This toothed pulley turns the screw nut that raises a robot's shaft. Heights count from the nut's lower end, on the shaft's axis.

- Belt: 3GT, 3 mm pitch, 9 mm wide, centred 4 mm above the nut's end. The motor's pulley has 36 teeth and flanges.
- The nut must turn at 3,750 rpm when the motor runs at 5,000.
- Nut: 32 mm diameter, with four M3 threads, 7 mm deep, on a 25.5 mm circle in its lower end.
- A 16 mm shaft passes through, sliding and turning.
- A fixed ceiling lies 10 mm above the nut's end, in a room of 52 mm diameter.
- At assembly the belt already hangs in place, and the pulley comes up from below.
- Peak torque: 1.12 N m. Yearly need: 300.

The speeds ask for 36 × 5,000/3,750 = 48 teeth. Toothed 3GT bar is sold ready cut, so the pulley is a 17 mm slice of it in 6061, faced and bored. No teeth have to be cut for 300 pieces.

The belt runs above the nut's lower end, so the pulley has to reach up around the nut. A 32 mm recess, 9.5 mm deep, does this and centres the pulley as well. Its rim ends 0.5 mm under the ceiling. A floor of 7.5 mm lies against the nut's end, held by four M3 screws. Their heads are sunk, with 4 mm of metal left under them. The bore is 17 mm, 0.5 mm clear of the shaft all round.

It has no flanges, because it must slide into the hanging belt; the motor's pulley guides the belt. At 1.12 N m the belt pulls 1.12/0.0229 = 49 N, well below the 180 N allowed at 20 N per mm of width.

CAD program (CadQuery, mm):

```python
"""Lift pulley, drawn upside down: z = 0 is the rim's end, 9.5 mm above the nut's lower end, and z counts downward."""

import math
import cadquery as cq

LEAD_IN = 0.5
CLEARANCE = {3: 3.4, 4: 4.5, 5: 5.5, 8: 9}
COUNTERBORE = {3: 6, 4: 7.5, 5: 9.5}
BELT_PITCH = 3
BELT_LAND = 0.38
BELT_TOOTH = [(0.45, 1.01), (0.76, 0.65), (0.91, 0)]  # half a tooth: along the belt, below the land
GROOVE_BOTTOM, GROOVE_FLANK_R, TIP_R = 1.17, 1.52, 0.25  # the grooves follow the tooth's flanks
LIFT_BELT = dict(small=36, large=48, teeth=88, width=9, z=33, set_screw=(4, 5))


def pitch_radius(teeth):
    return teeth * BELT_PITCH / (2 * math.pi)


def tip_radius(teeth):
    return pitch_radius(teeth) - BELT_LAND


NUT_D = 32
LIFT_PULLEY_SCREWS = (25.5 / 2, 45, 360, 4)  # radius, start, angle, count
PULLEY_BORE = 17
PULLEY_H = 17
PULLEY_WEB = 4
LIFT_PULLEY_LIP = 9.5


def toothed(teeth, height):
    """A 3GT pulley's toothed body, with a groove on +x."""
    (waist, depth), (mouth, _) = BELT_TOOTH[1:]
    tip = tip_radius(teeth)
    groove = (
        cq.Workplane("XY")
        .moveTo(0, mouth)
        .radiusArc((-depth, waist), -GROOVE_FLANK_R)
        .threePointArc((-GROOVE_BOTTOM, 0), (-depth, -waist))
        .radiusArc((0, -mouth), -GROOVE_FLANK_R)
        .lineTo(1, -mouth)
        .lineTo(1, mouth)
        .close()
        .extrude(height)
        .val()
    )
    grooves = (
        cq.Workplane("XY")
        .polarArray(tip, 0, 360, teeth)
        .eachpoint(lambda loc: groove.moved(loc), True)
    )
    return (
        cq.Workplane("XY")
        .circle(tip)
        .extrude(height)
        .cut(grooves)
        .edges("|Z")
        .filter(lambda e: math.hypot(e.Center().x, e.Center().y) > tip - TIP_R)
        .fillet(TIP_R)
    )


def quill_pulley(teeth, lip, screws):
    """Its lip, from z = 0, centres it on the end of a nut. It has no flanges, and slides into its belt."""
    nut_r = NUT_D / 2
    recess = (
        cq.Workplane("XZ")
        .polyline([(0, 0), (nut_r + LEAD_IN, 0), (nut_r, LEAD_IN), (nut_r, lip), (0, lip)])
        .close()
        .revolve(360, (0, 0), (0, 1))
    )
    return (
        toothed(teeth, PULLEY_H)
        .cut(recess)
        .faces(">Z")
        .workplane(origin=(0, 0, PULLEY_H))
        .hole(PULLEY_BORE)
        .faces(">Z")
        .workplane(origin=(0, 0, PULLEY_H))
        .polarArray(*screws)
        .cboreHole(CLEARANCE[3], COUNTERBORE[3], PULLEY_H - lip - PULLEY_WEB)
    )


LIFT_PULLEY = (LIFT_BELT["large"], LIFT_PULLEY_LIP, LIFT_PULLEY_SCREWS)

result = quill_pulley(*LIFT_PULLEY)
```
